Rain must be kept out of the motor housings at the arm ends of a small drone. Each housing is an open round cup that faces upward, and it needs a cover that a technician can take off to reach the motor's screws.

From the centre of the cup's rim: the outside is 48 mm across and the inside 44 mm. Two bosses, 7 mm wide, stand level with the rim. They carry M2.5 threads 19 mm to either side and reach in to 15.5 mm from the centre. The cup's inner corners beside them are rounded to 3.5 mm.

There is no load but air and handling. The housing shakes at 80 to 123 Hz, and every gram sits at the end of an arm. Nothing limits the height. Yearly need: 400.

Light weight and shedding water decide this cover. PA12 printed from powder suits 400 small pieces a year without a mould.

The disc is 48 mm across, flush with the cup, and 1.2 mm thick at the edge. Its middle rises by 1.2 mm, so that water runs off instead of standing. The dome ends 16.2 mm from the centre. Beyond that the top is flat, and the 4.7 mm heads of the M2.5 screws, 19 mm out, sit square. Their holes are 2.9 mm.

A lip 1.5 mm deep drops inside the rim with 0.3 mm of room all round. It centres the cover and puts a step in the way of water that creeps over the rim. The lip is cut away over 16 mm at each boss, which clears the boss and the rounded corners beside it.

CAD program (build123d, mm):

```python
"""Pod lid."""

from build123d import *

CLEAR = {2.5: 2.9, 3: 3.4}  # clearance holes
POD_D = 48
POD_WALL = 2
POCKET_BLEND = 3.5
LID_SCREW_Y = 19
LID_BOSS_D = 7
LID_T = 1.2
LID_DOME = 1.2
LID_LIP = 1.5
DOWN = (Align.CENTER, Align.CENTER, Align.MAX)

rim, lip = POD_D / 2, POD_D / 2 - POD_WALL - 0.3
with BuildPart() as lid:
    with BuildSketch(Plane.XZ):
        with BuildLine():
            Polyline((0, LID_T + LID_DOME), (0, LID_DOME - 0.2), (lip - 6, 0), (lip - 1.2, 0), (lip - 1.2, -LID_LIP), (lip - 0.4, -LID_LIP), (lip, 0.4 - LID_LIP), (lip, 0), (rim, 0), (rim, LID_T - 0.4), (rim - 0.4, LID_T), (lip - 5.5, LID_T))
            TangentArc((0, LID_T + LID_DOME), (lip - 5.5, LID_T), tangent=(1, 0))
        make_face()
    revolve(axis=Axis.Z)
    with Locations((0, LID_SCREW_Y), (0, -LID_SCREW_Y)):
        Box(LID_BOSS_D + 2 * POCKET_BLEND + 2, 8, LID_LIP, align=DOWN, mode=Mode.SUBTRACT)
        Hole(CLEAR[2.5] / 2)

result = lid.part
```
